Exhaust air from a dry vacuum pump leaves through an upright silencer that also holds a non-return disc. Design its body. Heights are from the shoulder on the pump's fitting.

- Fitting below: G3/8 female thread, 9.6 mm deep.
- Disc: 16 mm across, 2.5 mm thick, rises 5 mm from its seat at height 6. Three wings on a 10.5 mm circle reach 8 mm below the seat and need a guide.
- Gauze tube, 25.5 mm outside and 59.5 mm long as fitted, stands round the disc's stem, its foot at 11.5.
- Lid: M28 × 1 male thread, 4 mm long, which holds the gauze down.
- A capacitor's can stands 28 mm from the axis on one side; don't blow hot air at it.
- Air: 18 m³/h, up to 120 °C, under 0.2 bar.
- Tightened with a spanner.
- 4,000 a year.

The gauze and lid set the height: 11.5 + 59.5 + 4 = 75 mm. Glass-filled PA6 takes air at 120 °C, and moulding gives threads, seat and slots in one shot. Two splits form the outer thread and the slots; the core unscrews from the lid's thread.

The body is 31 mm outside, with a wall of 2 to 2.7 mm round the gauze. Below it an 11 mm bore guides the disc's wings with 0.25 mm a side, and its upper edge is the seat. The chamber round the disc is 22 mm wide, which leaves 3 mm all round for the air.

Four slots, 6 mm high at the outside, open on one side only, so the air can be turned away from the capacitor. Together they give about three times the area of the bore, so they add little back pressure. They narrow inward by 15° a side to release the split. A 27 mm hexagon near the foot takes the spanner.

The model, in CadQuery:

```python
"""Silencer."""

import math

import cadquery as cq

G38 = (16.662, 1.337, 15.25)
SIL_D = 31
SIL_H = 75
SIL_HEX = 27
SIL_HEX_TOP = 9
SIL_NECK_D = 19
SIL_NECK_H = 3.5
SIL_THREAD = 7.5
SIL_BORE = 11
SIL_SEAT = 6
SIL_STEP = 11.5
SIL_MOUTH = 27
LID_THREAD = (28, 1)
LID_DEPTH = 4
VENTS = 4
VENT_Z = 21
VENT_PITCH = 13.3
VENT_L = 19
VENT_H = 6


def turned(*profile):
    """A solid of revolution about z, from (radius, z) corners."""
    return cq.Workplane("XZ").polyline(profile).close().revolve(360, (0, 0, 0), (0, 1, 0))


def silencer_room():
    r, lid = SIL_MOUTH / 2, LID_THREAD[0] / 2
    return turned((0, -SIL_THREAD), (SIL_BORE / 2 - 0.2, -SIL_THREAD), (SIL_BORE / 2, SIL_SEAT), (11, SIL_SEAT), (11.1, SIL_STEP), (r - 0.7, SIL_STEP),
                  (r, SIL_H - LID_DEPTH - 1), (lid, SIL_H - LID_DEPTH - 1), (lid, SIL_H), (0, SIL_H))


def vent(z, depth=8, taper=15):
    """A cutter for one vent, narrowing inwards from the outside of the wall."""
    inset = 2 * depth * math.tan(math.radians(taper))
    return (
        cq.Workplane("XZ", origin=(0, -SIL_D / 2, z))
        .rect(VENT_L + 1, VENT_H)
        .workplane(offset=-depth)
        .rect(VENT_L + 1 - inset, VENT_H - inset)
        .loft(combine=False)
    )


hexagon = (
    cq.Workplane("XY", origin=(0, 0, SIL_NECK_H))
    .polygon(6, SIL_HEX / math.cos(math.radians(30)))
    .extrude(SIL_HEX_TOP - SIL_NECK_H)
    .intersect(cq.Workplane("XY").circle(SIL_D / 2 - 0.3).extrude(SIL_H))
)

body = (
    turned((0, -SIL_THREAD), (G38[0] / 2, -SIL_THREAD), (G38[0] / 2, 0), (SIL_NECK_D / 2, 0), (SIL_NECK_D / 2, SIL_HEX_TOP), (SIL_D / 2, SIL_HEX_TOP), (SIL_D / 2, SIL_H), (0, SIL_H))
    .union(hexagon)
    .cut(silencer_room())
)
for k in range(VENTS):
    body = body.cut(vent(VENT_Z + k * VENT_PITCH))

result = body
```
